Design the housing that keeps a lithium pack safe inside a combat robot. One is built a year. Positions are from the battery's middle, heights from the base plate's top face.

- Pack: 158 x 59 x 44 mm, 830 g. It has 4 mm foam on all sides, squeezed to 3 mm.
- Two 5 mm leads leave one end at 0 and -11 mm sideways, 41 mm up.
- The pack goes in and out from below, leads attached, and must be easy to push out.
- Base plate and top plate are 50 mm apart, 5 and 2.5 mm thick, and can be slotted.
- A hatch below is held by four M5 screws at ±88 and ±23 mm. It is opened after every bout.
- Slanting chassis walls at 45° have inner faces 173 mm from the rotor's axis, which lies 112 mm to one side.
- A 2.5 mm radio lead must be kept up along the side toward that axis.
- Hits shake it hard.

Walls, tabs, openings and lead hooks in one piece would be awkward to machine, and a single box justifies no mould. Printing it from nylon powder makes them all at once, and PA12 is tough in every direction.

The inside is 164 by 65 mm, which is the pack plus 3 mm of squeezed foam all round. The sides are 5 mm thick. The ends are 12 mm, to hold 6 mm threaded inserts for the hatch with 3 mm of nylon beside them. Steel screws can then be undone often.

Four tabs at the top and four at the bottom, 40 mm long and 4 mm high, lock the box into both plates, so that no screws carry the pack's sideways shocks.

Each end has a gate 20 mm wide and 45 mm high, open at the bottom. The leads slide in through one with the pack. A finger goes in by the other and eases the pack off the foam at that end, but it can't push the pack out: the gate ends 45 mm up and the pack's top lies at 47 mm, so the finger meets only the flat end. A higher gate would not help, as just 3 mm of foam lies over the pack. So a polyester ribbon 20 mm wide, 0.5 mm thick and 250 mm long goes in with the pack. It runs across the top and down both sides, which takes 147 mm and leaves 51 mm at each end to pull by. The ends lie folded under the pack, and draw it out through the hatch. Along the ribbon the foam is squeezed to 2.5 mm, and to 2 mm where the ends overlap. Three hooks hold the radio lead, and the top plate closes them.

The part in build123d (millimetres):

```python
"""Battery box. Stands round the battery, tabbed into both plates. The leads leave by one gate, and a finger goes in by the other.
A ribbon round the battery draws it out through the hatch."""

from build123d import *

LEAD_IN = 0.5
POST_H = 50
WALL_TAB_L = 40
WALL_TAB_H = 4
BATTERY = (158, 59, 44)
BATTERY_POLES = (0, -11)
PAD_ROOM = 3
BOX_L, BOX_W, BOX_END, BOX_SIDE = BATTERY[0] + 2 * PAD_ROOM, BATTERY[1] + 2 * PAD_ROOM, 12, 5
BOX_TAB_SPAN = 90
BOX_GATE_W = 20
BOX_GATE_H = 45
BOX_GATE_Y = sum(BATTERY_POLES) / 2
HOOK_PITCH, HOOK, HOOK_SLOT = 70, (8, 5.5, 8), (3, 5)
HATCH_SCREW_SPAN = 46
INSERT_D, INSERT_L = 6, 8
LOW = (Align.CENTER, Align.CENTER, Align.MIN)
CENTRE = (0, 0)


def pair(at, dx=0, dy=0):
    return [(at[0] + s * dx / 2, at[1] + s * dy / 2) for s in (1, -1)]


def corners(at, dx, dy):
    return [p for q in pair(at, dx=dx) for p in pair(q, dy=dy)]


BOX_TABS = corners(CENTRE, BOX_TAB_SPAN, BOX_W + BOX_SIDE)
HATCH_SCREWS = corners(CENTRE, BOX_L + BOX_END, HATCH_SCREW_SPAN)

with BuildPart() as box:
    with BuildSketch():
        RectangleRounded(BOX_L + 2 * BOX_END, BOX_W + 2 * BOX_SIDE, 3)
        Rectangle(BOX_L, BOX_W, mode=Mode.SUBTRACT)
    extrude(amount=POST_H)
    with Locations(*[(x, y, POST_H / 2) for x, y in BOX_TABS]):
        Box(WALL_TAB_L, BOX_SIDE, POST_H + 2 * WALL_TAB_H)
    chamfer(box.edges().group_by(Axis.Z)[0] + box.edges().group_by(Axis.Z)[-1], 2 * LEAD_IN)
    with Locations((0, BOX_GATE_Y)):
        Box(BOX_L + 2 * BOX_END, BOX_GATE_W, BOX_GATE_H, align=LOW, mode=Mode.SUBTRACT)
    with Locations(*HATCH_SCREWS):
        Cylinder(INSERT_D / 2, INSERT_L + 2, align=LOW, mode=Mode.SUBTRACT)
    with Locations((0, BOX_W / 2 + BOX_SIDE, POST_H)), GridLocations(HOOK_PITCH, 0, 3, 1):  # hooks for a radio lead, closed by the top plate
        Box(*HOOK, align=(Align.CENTER, Align.MIN, Align.MAX))
        Box(HOOK[0], *HOOK_SLOT, align=(Align.CENTER, Align.MIN, Align.MAX), mode=Mode.SUBTRACT)

result = box.part
```
